A pallet truck's fork is welded to a 6 mm upright wall. In front of the wall, on the side away from the fork, a stiffener must back it where the fork's inner web pulls.
Datum: z from the floor with forks down, y forward from the wall's front face, x from the truck's centre.
- The web is 5 mm thick, x 115–120, and meets the wall from z 15 to 85.
- The fork pulls on the wall with 15 kN, shared by its two webs, at every rated lift.
- A sill bar, 20 deep, runs along the wall's foot; its top is at z 25.
- A 25 mm shaft turns at y 23, z 90, and a 28 mm reamer must pass there after welding.
- Free room: up to 60 forward of the wall and up to z 210. Above that, at y 23, z 235, a pin with a 40 mm flange is pushed in sideways past this place.
- 400 a year.

A 6 mm wall bends easily between its supports, and the web's pull comes on one narrow line. An upright rib on that same line turns the wall into a deep section: 6 by 50 has 62,500 mm⁴ by itself, and still 44,000 across the shaft's hole, against 900 for a 50 mm width of the wall.

So the gusset is 6 mm S355 plate, laser-cut, set at x 115–121 straight behind the web. It stands on the sill, is welded to wall and sill, and rises to z 200, well above the fork's top at 85, so the pull spreads up the wall.

It is deepest, 50 mm, around the shaft. The 32 mm hole there clears the reamer by 2 mm all round and leaves 11 mm of plate in front and 7 behind, next to the wall. Above and below, the edge slopes back to the wall, to 8 mm at the top and 20 at the sill. It is tumbled before welding and coated with the frame.

The model, in OpenSCAD:

```openscad
/* Heel gusset. Stands on the sill and backs the wall where the fork's inner web pulls on it; the line reamer and the cross shaft pass through it.
Here x runs from the plate's middle, y rearward from the truck's front, with the wall's front face at 369, and z up from the floor. */

$fn = 96;

BODY_REAR = 258;
BEAM_D = 80;
FINGER_GAP = 31;  // from the body to the top beam, at its least; ISO 13854 asks for 25
WALL_T = 6;
WALL_BOTTOM = 15;
BEAM_Y = BODY_REAR + FINGER_GAP;
WALL_Y = BEAM_Y + BEAM_D;
RIB_D = 50;
SILL_D = 20;
SILL_H = 10;
GUSSET_TOP = 200;
SHAFT = [WALL_Y - 23, 90];
SHAFT_BUSH_D = 28;

// Stands a (y, z) profile square to X, centred on the plate's middle.
module across(thickness) {
    rotate([90, 0, 90])
        linear_extrude(thickness, center = true)
            children();
}

// Points of the arc that rounds corner p, between a and b, counterclockwise.
function rounded(a, p, b, r, steps = 24) =
    let (
        start = atan2(p.y - a.y, p.x - a.x) - 90,
        end = atan2(b.y - p.y, b.x - p.x) - 90,
        turn = (end - start + 360) % 360,
        normals = [cos(start) + cos(end), sin(start) + sin(end)],
        centre = [p.x, p.y] - normals * r / (1 + cos(turn))
    )
    [for (i = [0 : steps])
        let (angle = start + turn * i / steps)
        centre + r * [cos(angle), sin(angle)]];

// A closed convex profile through corners [u, v] or [u, v, radius], counterclockwise.
module outline(corners) {
    n = len(corners);
    polygon([
        for (i = [0 : n - 1])
            let (c = corners[i])
            each len(c) > 2
                ? rounded(corners[(i + n - 1) % n], c, corners[(i + 1) % n], c[2])
                : [c]
    ]);
}

front = WALL_Y - RIB_D;
foot = WALL_BOTTOM + SILL_H;
low = SHAFT.y - 24;
high = SHAFT.y + 24;

edge = [
    [WALL_Y - SILL_D, foot],
    [WALL_Y, foot],
    [WALL_Y, GUSSET_TOP],
    [WALL_Y - 8, GUSSET_TOP, 3],
    [front, high, 20],
    [front, low, 20]
];

across(WALL_T)
    difference() {
        outline(edge);
        translate(SHAFT) circle(d = SHAFT_BUSH_D + 4);
    }
```
